A 5 kg battery box has to come off a hand truck on the road without tools. It needs a back panel by which it stands and hangs on the frame. The datum is the top of the frame's cross rail, at the truck's middle.

- The rail carries the weight. A ledge on it, 120 mm wide and 4 mm high, keeps the panel's foot from sliding back.
- Two M6 hand knobs, 32 mm across, 120 mm either side and 102 mm up, clamp the panel forward. They are only loosened, never removed. Above the box, 100 mm is free for lifting it, and the tracks behind it are swung away first.
- Box: 200 mm wide, from 9 to 174 mm up. Four M4 screws on 168 x 110 mm, centred 74 mm up.
- The box's lid seals on foam strips stuck to the panel, 4.5 to 10.5 mm and 172.5 to 178.5 mm up.
- The truck is over its mass target. Rain, jolts on stairs. 300 a year.

Everything the panel needs lies in one plane, so it is a flat laser-cut blank with no bends. In 2 mm aluminium 5052 it weighs 0.2 kg; steel would weigh nearly 0.6 kg. The rail carries the box through the panel's foot, so strength is no issue.

The panel is as wide as the box and 179.5 mm high, which gives both foam strips a full seat.

A tab 24 mm high reaches out on each side to the knobs. Its 7.6 mm slot is open at the bottom. Lifting the box 30 mm clears both the ledge and the knobs' heads, and then it comes away to the rear. The slot's closed end stays 1.8 mm above the stud, so the foot always lands on the rail first.

Four 4.5 mm holes take the box's screws. The outline's corners are rounded by 2 mm for the hands. So are the four corners at the slots' open mouths, which would otherwise be left sharp right beside the knobs, where the hands reach.

The model, in OpenSCAD:

```openscad
// Battery hanger. The back of the battery box, with a slotted tab for each knob; its origin lies in the middle of its foot.
// It is drawn lying flat: y runs up the panel, and z to the truck's rear

$fn = 96;

SIDES = [1, -1];
CLEAR = [[2.5, 2.9], [3, 3.4], [4, 4.5], [5, 5.5], [6, 6.6], [8, 9], [10, 11]];  // clearance holes, ISO 273 medium
TAPE_W = 6;
TUBE_W = 20;
BACK_RAIL_Z = 578;
BOX_T = 1.5;
BATTERY_W = 200;
BATTERY_Z1 = 762;
HANGER_T = 2;
HANGER_Z0 = BACK_RAIL_Z + TUBE_W / 2;
HANGER_TAB = 24;
HANGER_KNOB = [120, 690];
HANGER_R = 2;
PACK_Z = 662;
PACK_SCREWS = [168, 110];

x = HANGER_KNOB[0];
z = HANGER_KNOB[1] - HANGER_Z0;

module round_outer(r) {
    offset(r = r) offset(delta = -r) children();
}

module round_inner(r) {
    offset(r = -r) offset(delta = r) children();
}

module panel() {
    height = BATTERY_Z1 - BOX_T + TAPE_W + 1 - HANGER_Z0;
    translate([-BATTERY_W / 2, 0]) square([BATTERY_W, height]);
    translate([0, z]) square([2 * x + HANGER_TAB, HANGER_TAB], center = true);
}

module slot(length, d) {
    hull()
        for (s = SIDES)
            translate([0, s * length / 2]) circle(d = d);
}

module outline() {
    difference() {
        // rounds the slots' open mouths too
        round_outer(HANGER_R)
            difference() {
                round_inner(HANGER_R) panel();
                for (s = SIDES)
                    translate([s * x, z - HANGER_TAB / 2 + 1])
                        slot(HANGER_TAB, lookup(6, CLEAR) + 1);
            }
        for (sx = SIDES, sy = SIDES)
            translate([sx * PACK_SCREWS[0] / 2, PACK_Z - HANGER_Z0 + sy * PACK_SCREWS[1] / 2])
                circle(d = lookup(4, CLEAR));
    }
}

linear_extrude(height = HANGER_T) outline();
```
